Inner frame of a swinging housing on a chest-worn arm; two a year. Datum: swing axis, z up from the underside, front at −y.
- Bearing 22 × 6 from z −7. Above, a 12 mm collar sits on z 116 with an M4 screw.
- Servo, output down on the axis: case 40.4 × 20, mounts resting on z 11.5, screws 49.5 × 10 about x −10.1.
- Drive plate against x −9: M3 at y, z (−60, 9), (−41, 9), (5.5, 89.5), (5.5, 98.5).
- Circuit board facing front: centre x −48, z 76.5; M3 at 50 × 48.
- Shell inside: x −86.5 to 22.5, y −65.5 to 14, z up to 116.5, open behind and over the axis, and below within a lip 2.5 thick that leaves x −83 to 19, y −62 to 14. M3 screws hold it at top, front and side.
- Finger guard on the back, against y 14: two M3 screws, countersunk from inside, at x 0, z 25 and 95.
- Loom of two flat leads, level at z −7.5 under the floor: a snap-in bushing, hole 8 × 7.3 in a panel of 1.6 at most, holds it at x −35, y −41. Its plug, 17.4 × 5.1, must pass the floor.
- Two fixed stops, radius 18 to 26.8, below z −1, at 70 to 120° and 250 to 300°, must end the swing at −30 and +60°: 380 N on each.
- A hand's 150 N on top; servo stall 2 N m.

Everything in the housing needs a place relative to one axis, so one piece carries it all: a floor 3.5 mm thick, a rear wall of 3.4, and a thick lug of 22 mm diameter at the top for the upper pivot. I print it in PETG on its rear wall. The layout is too branched to mill cheaply for two a year.

A print is not round enough for a bearing, so the lower seat is bored afterwards to 21.94 mm and grips the outer ring.

Two opposite lugs under the floor meet the stops together. Each bears on 8 × 6 mm, so 380 N gives 8 MPa.

Ribs 8 mm wide take the drive plate at its foot and near the top of the rear wall. Posts carry the servo's ears and its torque. M3 screws go into heat-set inserts in 4 mm holes, since the shell and the drive come off for service.

The part in CadQuery (millimetres):

```python
"""Carriage."""

import math

import cadquery as cq

LEFT, RIGHT, FRONT, REAR, HEIGHT = -89, 25, -68, 14, 119
CROWN_R = 50
EDGE_R = 5
WALL, LIP, PLAY, POST_PLAY = 2.5, 6, 0.3, 0.1
TOP_SCREW_X, TOP_SCREW_LEAN = -19, 17
FRONT_SCREW_X, FRONT_SCREW_Z = -13.5, 44
SIDE_SCREW_Y, SIDE_SCREW_Z = 6, 57
GUARD_SCREW_ZS = (25, 95)
CUP_TOP = -1
STOP_R1 = 26
STOP_LUG_FROM = 150
STOP_LUG_ARC = 40
STOP_COUNT = 2
LOWER_BEARING = (10, 22, 6)  # 6900ZZ, 1270 N static: bore, outside, width
_, LOWER_SEAT_D, LOWER_SEAT_W = LOWER_BEARING
SEAT_TIGHT = 0.06
LEAD_IN = 0.4
LOWER_RECESS_D = 19
HUB_D = 34
HUB_DOWN = 7
COLLAR_D, COLLAR_T = 12, 3
LOOM_Z = -7.5
FLOOR_T, BACK_T, SHELF_Z, LUG_D = 3.5, 3.4, 105, 22
BACK = REAR - BACK_T
RIB_W, RIB_SCREWS = 8, [(-60, 9), (-41, 9), (5.5, 89.5), (5.5, 98.5)]  # y, z; clear of what the drive plate carries, so that the drive comes out as one
POST_W, TOP_POST_Y, INSERT_DEEP = 10, -38, 6.6  # the posts that take the cover's screws
STAY_RIB = 24  # the legs of the ribs between floor and rear wall
KNEE_X, KNEE_Z, KNEE_W, KNEE_T = -39, 47, 20, 2.6  # a brace on the rear wall, round the servo
ENTRY_X, ENTRY_Y, ENTRY_TURN, ENTRY_W, ENTRY_T, ENTRY_H = -35, -41, -15, 18, 4, 15  # a tab under the floor holds the loom's moving end
PLUG_WINDOW, PLUG_WINDOW_AT = (7, 19), 11  # behind the tab: the loom goes in and comes out with its plug on
M3_INSERT, M4_INSERT = 4, 5  # holes for heat-set inserts
M3_CLEAR = 3.4
M3_SINK = 6.8
SERVO_Z = 15  # the face of its ears that looks up
SERVO_CL = 40.4  # case length
SERVO_W = 20  # case width
SERVO_ET = 2.5  # ear thickness
SERVO_HX = 49.5  # pitch of the ear holes along the case
SERVO_HY = 10  # pitch of the ear holes across the case; 0 if one hole an ear
SERVO_AX = 10.1  # output's axis from the nearer end of the case
SERVO_BOSS = 13  # collar round the output, diameter
SERVO_PILOT_D, SERVO_PILOT_DEEP = 2.3, 9.5  # for its tapping screws
GROMMET_T = 1
SERVO_MID = SERVO_AX - SERVO_CL / 2
DRIVE_X = -4
DRIVE_T = 5
DRIVE_BACK = DRIVE_X - DRIVE_T
BOARD_X = -48
BOARD_Z = 76.5
BOARD_W = 58
BOARD_H = 56
BOARD_RIM = 4
STANDOFF = 6
BOARD_PITCH = (BOARD_W - 2 * BOARD_RIM, BOARD_H - 2 * BOARD_RIM)
RELIEF_HOLE = 8  # panel hole, diameter
RELIEF_FLATS = 7.3  # panel hole, across its two flats
RELIEF_PANEL = 1.6  # thickest panel; the thinnest is 0.8
RELIEF_HEAD = 11  # head, largest width
RELIEF_CORD_H = 2.6  # cord height; equal to the width if round

CROWN_Y, CROWN_Z = FRONT + CROWN_R, HEIGHT - CROWN_R


def block(corner, size):
    """A box from its low corner."""
    return cq.Workplane(origin=corner).box(*size, centered=False)


def polar(radius, angle):
    return radius * math.cos(math.radians(angle)), radius * math.sin(math.radians(angle))


def sector(inner, outer, start, arc):
    middle, end = start + arc / 2, start + arc
    return (
        cq.Workplane()
        .moveTo(*polar(inner, start))
        .lineTo(*polar(outer, start))
        .threePointArc(polar(outer, middle), polar(outer, end))
        .lineTo(*polar(inner, end))
        .threePointArc(polar(inner, middle), polar(inner, start))
        .close()
    )


def rim(part, diameter, z):
    """The round edge of that size at that height."""
    return part.edges("%CIRCLE").filter(lambda e: abs(e.radius() - diameter / 2) < 0.01 and abs(e.Center().z - z) < 0.01)


def at_entry(part):
    return part.rotate((0, 0, 0), (0, 0, 1), ENTRY_TURN).translate((ENTRY_X, ENTRY_Y, 0))


def hood(inset):
    """The housing's body, so far inside its skin; it ends flat at the rear."""
    return (
        block((LEFT + inset, FRONT + inset, inset), (RIGHT - LEFT - 2 * inset, REAR - FRONT - inset, HEIGHT - 2 * inset))
        .edges("<Y and >Z")
        .fillet(CROWN_R - inset)
        .edges()
        .filter(lambda e: e.Center().y < REAR - 1 and not (e.geomType() == "LINE" and e.BoundingBox().xlen > 1 and e.Center().z > CROWN_Z / 2))
        .fillet(EDGE_R - inset)
    )


def floor_plate(inset, z, thickness):
    return (
        block((LEFT + inset, FRONT + inset, z), (RIGHT - LEFT - 2 * inset, REAR - FRONT - inset, thickness))
        .edges("|Z and <Y")
        .fillet(2)
    )


rib_x, post_h, edge = DRIVE_BACK - RIB_W, SERVO_Z - SERVO_ET - GROMMET_T, POST_W / 2
(foot_y, foot_z), (spine_y, _) = RIB_SCREWS[1:3]

# rear wall and shelf
carriage = block((LEFT, BACK, 0), (RIGHT - LEFT, BACK_T, HEIGHT))
carriage = carriage.union(block((TOP_SCREW_X, -LUG_D / 2, SHELF_Z), (LUG_D / 2 - TOP_SCREW_X, LUG_D / 2 + REAR, HEIGHT - SHELF_Z)))
# ribs for the drive plate
carriage = carriage.union(block((rib_x, FRONT, FLOOR_T), (RIB_W, foot_y + edge - FRONT, foot_z + edge - FLOOR_T)))
carriage = carriage.union(block((rib_x, spine_y - edge, KNEE_Z), (RIB_W, BACK - spine_y + edge, SHELF_Z - KNEE_Z)))
under_shelf = (
    cq.Workplane("YZ", origin=(rib_x, 0, 0))
    .polyline([(TOP_POST_Y + edge, SHELF_Z), (spine_y - edge, SHELF_Z - STAY_RIB), (spine_y - edge, SHELF_Z)])
    .close()
    .extrude(RIB_W / 2)
)
carriage = carriage.union(under_shelf).intersect(hood(WALL + PLAY))

# posts for the cover's screws
post_hood = hood(WALL + POST_PLAY)
top_post = block((TOP_SCREW_X - edge, TOP_POST_Y, SHELF_Z), (POST_W, BACK - TOP_POST_Y, HEIGHT - SHELF_Z)).intersect(post_hood)
front_post = block(
    (FRONT_SCREW_X - edge, FRONT, FLOOR_T), (DRIVE_BACK - FRONT_SCREW_X + edge, POST_W - 0.2, FRONT_SCREW_Z + edge - FLOOR_T)
).intersect(post_hood)
side_post = (
    block((LEFT, SIDE_SCREW_Y - edge, SIDE_SCREW_Z - edge), (POST_W + 1, BACK - SIDE_SCREW_Y + edge, POST_W))
    .intersect(post_hood)
    .edges("<X and <Y")
    .chamfer(2 * LEAD_IN)  # leads the cover's rim past the side post
)
carriage = carriage.union(top_post).union(front_post).union(side_post)

# floor, lug for the upper pivot, and ribs in the corner
carriage = carriage.union(floor_plate(LIP + PLAY, 0, FLOOR_T))
lug = (
    cq.Workplane(origin=(0, 0, SHELF_Z))
    .moveTo(LUG_D / 2, 0)
    .lineTo(LUG_D / 2, REAR)
    .lineTo(-LUG_D / 2, REAR)
    .lineTo(-LUG_D / 2, 0)
    .threePointArc((0, -LUG_D / 2), (LUG_D / 2, 0))
    .close()
    .extrude(HEIGHT - SHELF_Z)
)
carriage = carriage.union(lug)
for x in (LEFT + LIP + 1, KNEE_X - BACK_T):
    stay = (
        cq.Workplane("YZ", origin=(x, 0, 0))
        .polyline([(BACK - STAY_RIB, FLOOR_T), (BACK, FLOOR_T), (BACK, FLOOR_T + STAY_RIB)])
        .close()
        .extrude(BACK_T)
    )
    carriage = carriage.union(stay)
knee = (
    cq.Workplane("XZ", origin=(0, BACK, 0))
    .moveTo(KNEE_X - KNEE_W, FLOOR_T)
    .lineTo(KNEE_X, FLOOR_T)
    .lineTo(KNEE_X, KNEE_Z - 4)
    .tangentArcPoint((4, 4))
    .lineTo(DRIVE_BACK, KNEE_Z)
    .lineTo(DRIVE_BACK, KNEE_Z + KNEE_W)
    .lineTo(KNEE_X, KNEE_Z + KNEE_W)
    .tangentArcPoint((-KNEE_W, -KNEE_W))
    .close()
    .extrude(KNEE_T)
)
carriage = carriage.union(knee)

# posts that take the servo's ears and its torque, and those for the board
servo_posts = cq.Workplane(origin=(SERVO_MID, 1, FLOOR_T)).rect(SERVO_HX + 8, SERVO_W).extrude(post_h - FLOOR_T)
servo_case = cq.Workplane(origin=(SERVO_MID, 1, FLOOR_T)).rect(SERVO_CL + 2 * PLAY, SERVO_W).extrude(post_h - FLOOR_T)
carriage = carriage.union(servo_posts.cut(servo_case))
carriage = carriage.union(cq.Workplane("XZ", origin=(BOARD_X, BACK, BOARD_Z)).rarray(*BOARD_PITCH, 2, 2).circle(4).extrude(STANDOFF))

# hub with the seat for a 6900 bearing, and the lugs that meet the swing's stops
hub = cq.Workplane().circle(HUB_D / 2).extrude(-HUB_DOWN).intersect(floor_plate(LIP + PLAY, -HUB_DOWN, HUB_DOWN))
stop_lug = sector(LOWER_SEAT_D / 2 + 1, STOP_R1, STOP_LUG_FROM, STOP_LUG_ARC).extrude(-HUB_DOWN)
for i in range(STOP_COUNT):
    hub = hub.union(stop_lug.rotate((0, 0, 0), (0, 0, 1), i * 360 / STOP_COUNT))
carriage = carriage.union(hub)
# the right-hand lug passes under the cover's lip
carriage = carriage.cut(block((RIGHT - LIP - PLAY, -STOP_R1, CUP_TOP), (2 * LIP, 2 * STOP_R1, -CUP_TOP)))
carriage = carriage.cut(cq.Workplane(origin=(0, 0, -HUB_DOWN)).circle((LOWER_SEAT_D - SEAT_TIGHT) / 2).extrude(LOWER_SEAT_W))
carriage = carriage.cut(cq.Workplane(origin=(0, 0, -HUB_DOWN)).circle(LOWER_RECESS_D / 2).extrude(HUB_DOWN + FLOOR_T))
carriage = carriage.cut(
    cq.Workplane(origin=(SERVO_MID, 0, post_h)).rarray(SERVO_HX, SERVO_HY, 2, 2).circle(SERVO_PILOT_D / 2).extrude(-SERVO_PILOT_DEEP)
)
# clears the servo's second cover
carriage = carriage.cut(cq.Workplane(origin=(-SERVO_BOSS / 2, 0, FLOOR_T)).rect(SERVO_BOSS + 2, SERVO_BOSS - 2).extrude(-0.6))
carriage = carriage.copyWorkplane(cq.Workplane(origin=(0, 0, HEIGHT))).cboreHole(M4_INSERT, COLLAR_D + 0.2, COLLAR_T, HEIGHT - SHELF_Z)
carriage = rim(carriage, LOWER_SEAT_D - SEAT_TIGHT, -HUB_DOWN).add(rim(carriage, COLLAR_D + 0.2, HEIGHT)).chamfer(LEAD_IN)

# holes for the inserts: board, drive plate, then the cover's top, front and side
skin = WALL + 2 * POST_PLAY - 0.2
pockets = [
    cq.Workplane("XZ", origin=(BOARD_X, BACK - STANDOFF - 0.2, BOARD_Z)).rarray(*BOARD_PITCH, 2, 2).circle(M3_INSERT / 2).extrude(-INSERT_DEEP),
    cq.Workplane("YZ", origin=(DRIVE_BACK + 0.2, 0, 0)).pushPoints(RIB_SCREWS).circle(M3_INSERT / 2).extrude(-INSERT_DEEP),
    cq.Workplane(origin=(TOP_SCREW_X, CROWN_Y, CROWN_Z))
    .transformed(rotate=(TOP_SCREW_LEAN, 0, 0))
    .workplane(offset=CROWN_R - skin)
    .circle(M3_INSERT / 2)
    .extrude(-INSERT_DEEP),
    cq.Workplane("XZ", origin=(FRONT_SCREW_X, FRONT + skin, FRONT_SCREW_Z)).circle(M3_INSERT / 2).extrude(-INSERT_DEEP),
    cq.Workplane("YZ", origin=(LEFT + skin, SIDE_SCREW_Y, SIDE_SCREW_Z)).circle(M3_INSERT / 2).extrude(INSERT_DEEP),
]
for pocket in pockets:
    carriage = carriage.cut(pocket)
carriage = (
    carriage.copyWorkplane(cq.Workplane("XZ", origin=(0, BACK, 0)))
    .pushPoints([(0, z) for z in GUARD_SCREW_ZS])
    .cskHole(M3_CLEAR, M3_SINK, 90, BACK_T)
)

# the loom's tab, slotted so that the leads go in from below, and the window for their plug
relief_hole = (
    cq.Workplane("YZ", origin=(0, 0, LOOM_Z))
    .circle(RELIEF_HOLE / 2)
    .extrude(ENTRY_T)
    .intersect(cq.Workplane("YZ", origin=(0, 0, LOOM_Z)).rect(RELIEF_FLATS, RELIEF_HOLE + 2).extrude(ENTRY_T))
)
slot_w = RELIEF_CORD_H + PLAY
tab = (
    block((0, -ENTRY_W / 2, -ENTRY_H), (ENTRY_T, ENTRY_W, ENTRY_H))
    .edges("|X and <Z")
    .fillet(4)
    .cut(relief_hole)
    .cut(block((0, -slot_w / 2, LOOM_Z - ENTRY_H), (ENTRY_T, slot_w, ENTRY_H)))
    .cut(cq.Workplane("YZ", origin=(RELIEF_PANEL, 0, LOOM_Z)).circle(RELIEF_HEAD / 2).extrude(ENTRY_T))
)
window = (
    cq.Workplane(origin=(PLUG_WINDOW_AT, 0, 0))
    .rect(*PLUG_WINDOW)
    .extrude(FLOOR_T)
    .edges("|Z")
    .fillet(1.5)
)
carriage = carriage.union(at_entry(tab)).cut(at_entry(window))

result = carriage
```
